The base of a welding cart's cabinet carries the units inside and a gas cylinder outside. Positions are in mm from the cart's middle, y toward the cylinder.

- Shell above: 1,200 × 700 outside; its M5 threads lie at x ±130 and ±390, y ±321.
- Posts above: 38 square, at (±548, ±290). Cross members below: x ±488. An edge rim below follows the shell's outline, 12 inside it.
- M6 fixing patterns: welder, 55 kg, 670 × 200 round (-200, 150); cooler, 27 kg, 570 × 160 round (260, -165); controller, 15 kg, 430 × 140 round (-335, -150).
- Switchgear stand: M6 at x 255, y 35, 145 and 255. Earth screw: M6 at (195, 265).
- Cylinder: 72 kg, standing at (310, 470) if 219 across; the largest, 230 across, stands 8 further out.
- Bumps of 2 g; indoors, grinding dust.
- 120 a year.

The cylinder decides the thickness, because it stands outside everything that supports the floor. At 2 g it weighs 1,413 N and acts up to 140 mm beyond the rim, which gives 198 N m. A tongue 239 mm wide in 6.35 mm S235 plate then sees 123 MPa. Plate of 4.76 mm would see 219 MPa, too near the 235 MPa yield.

One laser-cut plate makes floor and shelf together, so no joint between the two lies at the most loaded line. The shelf's round end reaches 10 mm past a 219 mm cylinder; the largest overhangs it by about 3 mm.

The main outline is 1,176 × 676 mm, flush with the rim, with 48 mm corners. The sixteen unit, stand and earth holes are tapped M6 straight into the plate, which gives six turns of thread and needs no nuts underneath. The eight shell screws pass through 5.5 mm holes from below. The plate is powder-coated after the chassis is welded.

CAD program (CadQuery, mm):

```python
"""Floor."""

import cadquery as cq

CART_L, CART_W, CORNER_R = 1200, 700, 60
FLOOR_T = 6.35
RIM_INSET = 12
CORNERS = [(-1, -1), (-1, 1), (1, -1), (1, 1)]
SHELL_SCREWS = [(x, j * 321) for x in (-390, -130, 130, 390) for j in (-1, 1)]
CYLINDER_AT = (310, 470)
CYLINDER_D = 219
WELDER = ((-200, 150), 620, 280, 455)
COOLER = ((260, -165), 520, 240, 330)
CONTROLLER = ((-335, -150), 380, 220, 300)
SWITCH_PLATE_AT = (300, 145)
FLOOR_EARTH = (195, 265)
CLEARANCE = {2.5: 2.9, 3: 3.4, 4: 4.5, 5: 5.5, 6: 6.6, 8: 9, 10: 11}


def grid(length, width, at=(0, 0)):
    return [(at[0] + i * length / 2, at[1] + j * width / 2) for i, j in CORNERS]


def unit_screws(unit):
    at, length, width, _ = unit
    return grid(length + 50, width - 80, at)


UNIT_SCREWS = [p for unit in (WELDER, COOLER, CONTROLLER) for p in unit_screws(unit)]
SWITCH_PLATE_SCREWS = [(-45, y) for y in (-110, 0, 110)]
FLOOR_THREADS = UNIT_SCREWS + [(SWITCH_PLATE_AT[0] + x, SWITCH_PLATE_AT[1] + y) for x, y in SWITCH_PLATE_SCREWS] + [FLOOR_EARTH]

# shelf for the cylinder
shelf = (
    cq.Workplane("XY")
    .center(CYLINDER_AT[0], CYLINDER_AT[1] - 100)
    .slot2D(200 + CYLINDER_D + 20, CYLINDER_D + 20, 90)
    .extrude(FLOOR_T)
)

floor = (
    cq.Workplane("XY")
    .rect(CART_L - 2 * RIM_INSET, CART_W - 2 * RIM_INSET)
    .extrude(FLOOR_T)
    .edges("|Z")
    .fillet(CORNER_R - RIM_INSET)
    .union(shelf)
    .faces(">Z")
    .workplane(origin=(0, 0, 0))
    .pushPoints(SHELL_SCREWS)
    .hole(CLEARANCE[5])
    .pushPoints(FLOOR_THREADS)
    .hole(6)
)

result = floor
```
